- Upright of a pool table pedestal, between a floor timber and a top timber whose faces are 280 mm apart.
- Datum: centre of the lower face.
- Both timbers have a central mortise, 75.2 mm square and 82 mm deep, with corners bored out at 20 mm.
- Two 30 mm threaded rods pass through horizontally, along the table, 77 and 197 mm above the datum. Their nuts clamp 56 mm washers on both sides.
- Other rods, outside this part, pull the two timbers together.
- Load: 3.3 kN down and 0.85 kN m of bending across the table.
- Indoors, 30 to 70 per cent humidity; in full view.
- Two per table, 300 tables a year.

The load should pass through flat shoulders, not through glue. A 160 mm square post leaves a shoulder over 40 mm wide round each 75 mm tenon. About 19,000 mm² bears on each timber, so 3.3 kN alone gives only 0.17 MPa. Tipping presses harder along one edge, and the rods outside hold the other edge down.

The tenons are 80 mm long in 82 mm mortises. They cannot touch bottom before the shoulders close.

The cross holes are 32 mm, which gives the rods 1 mm all round. They lie on the middle plane, where bending across the table stresses the wood least: 0.85 kN m gives about 1.3 MPa at the faces beside a hole.

Pine is glued up from boards, sawn, and routed at the tenons. It is stained and varnished with the tenons masked, since they are glued. The long edges are rounded to 2 mm.

The part in CadQuery (millimetres):

```python
"""Post."""

import cadquery as cq

EASE = 2  # radius of the eased edges
POST_H = 280
POST_W = 160
TENON_W = 75
TENON_L = 80
ROD_HOLE_D = 32
ROD_Z = (77, 197)  # above the floor timber's face

post = (
    cq.Workplane("XY")
    .box(POST_W, POST_W, POST_H, centered=(True, True, False))
    .edges("|Z")
    .fillet(EASE)
)

tenons = cq.Workplane("XY", origin=(0, 0, POST_H / 2)).box(
    TENON_W, TENON_W, POST_H + 2 * TENON_L
)

rod_holes = (
    cq.Workplane("YZ")
    .pushPoints([(0, z) for z in ROD_Z])
    .circle(ROD_HOLE_D / 2)
    .extrude(POST_W, both=True)
)

result = post.union(tenons).cut(rod_holes)
```
